Needed: the sloping left cover beside the motor drivers of a tracked robot, 100 a year. In mm: x to the left from the centreline, y aft, z above ground.

- Its top edge is welded to the bonnet at x 300, z 618, from y -648 aft.
- Its front edge is welded to a slanted facet between (300, -648, 618) and (450, -405, 483).
- Below, it laps the outside of an upright hull lip at x 450, with one M6 screw at y -255, z 469.
- A 30 mm square post rises through it at x 380, y -190.
- The next cover begins at y -170.
- The drivers are sealed against water but need air.
- It carries no load but a leaning hand. Rain and branches.

With two edges welded and one screwed, a thin cover is stiff enough: 1.5 mm DC01, laser cut, folded once and powder coated with the bonnet. The fold turns the slope into an upright lip that hangs down over the hull's, so rain runs off outside. Since the welds hold the rest, one 7 mm screw hole is enough.

Air passes through three angular vents and 55 slots of 13 x 16 mm. The slots alone give 55 x 208 = 11,400 mm². Their webs are 7 and 6 mm wide. Water gets in as well, which the sealed drivers allow.

The rear edge ends at y -173, 3 mm short of the next cover. A notch from y -210 back to that edge leaves 5 mm ahead of the post. It starts 66 mm up the slope, so the cover's foot stays whole below the post and lifts off with the bonnet.

CAD program (build123d, mm):

```python
"""Left front flank."""

from functools import cache
from math import atan2, hypot, tan
from build123d import *

CLEAR = {4: 4.5, 5: 5.5, 6: 7, 10: 11, 12: 13.5}  # clearance holes
COVER = 1.5
HULL_X = 300
FENDER_Z = 455
FENDER_X = 450
FRAME_TUBE = 40
POST_YS = (-190, 440)
BULKHEAD_YS = (POST_YS[0] + FRAME_TUBE / 2, POST_YS[1] - FRAME_TUBE / 2)
EAVE_Z, ROOF_Z, BROW_Y = 483, 618, -648
TIP_YS = (-705, -405)  # the fender's corner, and where the facet meets the flank
FLANK_RUN = hypot(FENDER_X - HULL_X, ROOF_Z - EAVE_Z)
GAP_FROM = 66  # up the flank, where the gaps round the posts begin
FRONT_GAP_YS = (BULKHEAD_YS[0] - FRAME_TUBE, BULKHEAD_YS[0] - 3)
LIP_SCREW_Z = 469
LIP_SCREW_YS = {"front": (-255,), "mid": (-135, 375), "rear": (520, 650)}
FLANK_VENTS = [[(-258, 150), (-258, 179), (-383, 179), (-390, 150)], [(-427, 153), (-427, 179), (-575, 179), (-567, 153)], [(-462, 136), (-545, 136), (-484, 84)]]
MESH_Y, MESH_PITCH, MESH_SLOT = -240, 20, (13, 16)
MESH_ROWS = {24: 7, 46: 9, 68: 10, 90: 11, 112: 10, 134: 8}  # up the flank: slots


def outline(points, radius=0):
    """A closed polygon in either sense, with round corners if a radius is given."""
    area = sum(a[0] * b[1] - a[1] * b[0] for a, b in zip(points, points[1:] + points[:1]))
    face = Face(Wire.make_polygon(points if area > 0 else points[::-1]))
    return face.fillet_2d(radius, face.vertices()) if radius else face


def bent(points, t):
    """The section of a folded sheet that lies on the left of the line through points. The inner bend radius is t."""
    points = [Vector(p) for p in points]
    ways = [(b - a).normalized() for a, b in zip(points, points[1:])]
    lefts = [Vector(-w.Y, w.X) for w in ways]
    skins = []
    for depth in (0, t):
        edges, here = [], points[0] + lefts[0] * depth
        for k, corner in enumerate(points[1:-1]):
            turn = atan2(ways[k].cross(ways[k + 1]).Z, ways[k].dot(ways[k + 1]))
            r = 2 * t if turn > 0 else -t
            centre = corner - ways[k] * r * tan(turn / 2) + lefts[k] * r
            arc = [centre - n * (r - depth) for n in (lefts[k], (lefts[k] + lefts[k + 1]).normalized(), lefts[k + 1])]
            edges += [Edge.make_line(here, arc[0]), Edge.make_three_point_arc(*arc)]
            here = arc[2]
        skins += [*edges, Edge.make_line(here, points[-1] + lefts[-1] * depth)]
    ends = [Edge.make_line(points[k], points[k] + lefts[k] * t) for k in (0, -1)]
    return Face(Wire([*skins, *ends]))


def holes(plane, points, d, depth):
    """Round holes from plane, depth along its normal."""
    extrude([plane * Face(Wire.make_circle(d / 2)).moved(Pos(*p)) for p in points], depth, dir=plane.z_dir, mode=Mode.SUBTRACT)


def across(x):
    """The plane at x, sketched in y and z, with its normal toward +x."""
    return Plane.YZ.offset(x)


def athwart(y):
    """The plane at y, sketched in x and z, with its normal toward -y."""
    return Plane.XZ.offset(-y)


AFT = (0, 1, 0)
FLANK = Plane((FENDER_X, 0, EAVE_Z), (0, 1, 0), (ROOF_Z - EAVE_Z, 0, FENDER_X - HULL_X))  # inner face of the slope, normal outward
FLANK_LINE = [(HULL_X, ROOF_Z), (FENDER_X, EAVE_Z), (FENDER_X, FENDER_Z)]


def post_gap(y0, y1, low=GAP_FROM, high=FLANK_RUN):
    return outline([(y0, low), (y1, low), (y1, high), (y0, high)])


@cache
def make_left_front_flank():
    with BuildPart() as part:
        extrude(athwart(TIP_YS[1]) * bent(FLANK_LINE, COVER), FRONT_GAP_YS[1] - TIP_YS[1], dir=AFT)
        foot = TIP_YS[1] + (BROW_Y - TIP_YS[1]) * COVER / FLANK_RUN
        extrude(FLANK * outline([(foot, COVER), (TIP_YS[1], COVER), (TIP_YS[1], FLANK_RUN), (BROW_Y, FLANK_RUN)]), COVER)
        with BuildSketch(FLANK):
            add(post_gap(*FRONT_GAP_YS))
            add([outline(vent, 3) for vent in FLANK_VENTS])
            with Locations([(MESH_Y - k * MESH_PITCH, up) for up, count in MESH_ROWS.items() for k in range(count)]):
                Rectangle(*MESH_SLOT)
        extrude(amount=COVER, mode=Mode.SUBTRACT)
        holes(across(FENDER_X), [(y, LIP_SCREW_Z) for y in LIP_SCREW_YS["front"]], CLEAR[6], COVER)
    return part.part


result = make_left_front_flank()
```
